The gas panel room on top of each process module is open at the rear, 592 mm wide and 937 mm high. Its cover must lift out by hand for service and let in the air that the exhaust draws off. The exhaust leaves through a 102 mm throat in the roof, 988 mm above the deck, and the whole room should be swept.

Measured from the middle of the opening's lower edge, at the rear face:
- The deck's edge is bent down. Clear of that bend are two 8.5 mm holes, 292.2 mm to either side and 21 mm in from the face.
- A header's lower edge is at 937 mm, and its back is 38.1 mm in.
- A bought cam latch fits a 50 mm hole. Its axis belongs 35 mm below the header, and its cam turns up behind it.

Gas fittings are inside, so nothing on the cover may stick far into the room. 48 a year.

Air has to enter low to sweep a room that is exhausted at the top. The cover therefore has 30 slots of 70 x 6 mm, centred 120 mm above the deck. Together they open 30 x 4.12 = 124 cm², against 82 cm² in the roof's throat, so the inlet is not the narrowest point.

The cover is DC01 sheet, 1.52 mm thick, cut by laser, bent and powder coated. It measures 586 x 934 mm. Its edges are folded in by 25 mm. This stiffens the tall face and brings the two foot tabs over the deck's holes, beyond the bend.

The tabs are 2.5 mm long and the gap under the header is 3 mm. Once the latch is turned, the cover rises, comes free and is drawn out. At 0.61 m² x 1.52 mm x 7.85 g/cm³ = 7.3 kg, one person can handle it.

The model, in CadQuery:

```python
"""Cabinet back."""

from math import sqrt
import cadquery as cq

SHEET = 1.52
THICK_SHEET = 2.28
CORNER_GAP = 0.4
TUBE_L = 50.8
HALF_W = 328
DECK_Z = 940
PANEL_GAP, PANEL_TAB, LATCH_DROP, LATCH_HOLE = 3, 2.5, 35, 50
ROOF_Z = 1930
CABINET_FLANGE = 32
BACK_DEPTH = 25
CABINET_H = ROOF_Z - THICK_SHEET - DECK_Z
REAR_OPENING = 2 * (HALF_W - CABINET_FLANGE)


def folded(length, depth, t=SHEET):
    """A flange along x with its outer face on y = 0, bent at an inside radius of one thickness."""
    s = sqrt(0.5)
    bend = (
        cq.Workplane("YZ")
        .moveTo(2 * t, 0)
        .threePointArc((2 * t * (1 - s), -2 * t * (1 - s)), (0, -2 * t))
        .lineTo(0, -depth)
        .lineTo(t, -depth)
        .lineTo(t, -2 * t)
        .threePointArc((t * (2 - s), -t * (2 - s)), (2 * t, -t))
        .close()
        .extrude(length / 2 - 2 * t - CORNER_GAP, both=True)
    )
    wall = cq.Workplane("XY", origin=(0, 0, -depth)).box(
        length - 2 * (t + CORNER_GAP), t, depth - 3 * t, centered=(True, False, False)
    )
    return bend.union(wall)


def tray(w, h, depth, t=SHEET):
    """A sheet with its outer face on z = 0 and a flange folded down from each edge; corners are relieved."""
    body = cq.Workplane("XY").center(0, h / 2).rect(w - 4 * t, h - 4 * t).extrude(-t)
    for length, angle, middle in (
        (w, 0, (0, 0, 0)),
        (h, 90, (w / 2, h / 2, 0)),
        (w, 180, (0, h, 0)),
        (h, 270, (-w / 2, h / 2, 0)),
    ):
        flange = folded(length, depth, t).rotate((0, 0, 0), (0, 0, 1), angle).translate(middle)
        body = body.union(flange)
    return body


def lift_out_panel(w, h, depth):
    """For an opening w by h, about the middle of its lower edge. Two tabs stand in the sill and a latch grips the rail above."""
    half = w / 2 - PANEL_GAP
    panel = tray(2 * half, h - PANEL_GAP, depth)
    panel = panel.cut(cq.Workplane("XY").center(0, h - LATCH_DROP).circle(LATCH_HOLE / 2).extrude(-SHEET))
    tabs = (
        cq.Workplane("XY", origin=(0, (5 - PANEL_TAB) / 2, -depth))
        .pushPoints([(half - SHEET / 2, 0), (SHEET / 2 - half, 0)])
        .rect(SHEET, 5 + PANEL_TAB)
        .extrude(8)
    )
    return panel.union(tabs)


part = lift_out_panel(REAR_OPENING, CABINET_H - TUBE_L, depth=BACK_DEPTH)

# air inlet
inlet = cq.Workplane("XY", origin=(0, 120, 0)).rarray(90, 16, 5, 6).slot2D(70, 6).extrude(-SHEET)

result = part.cut(inlet)
```
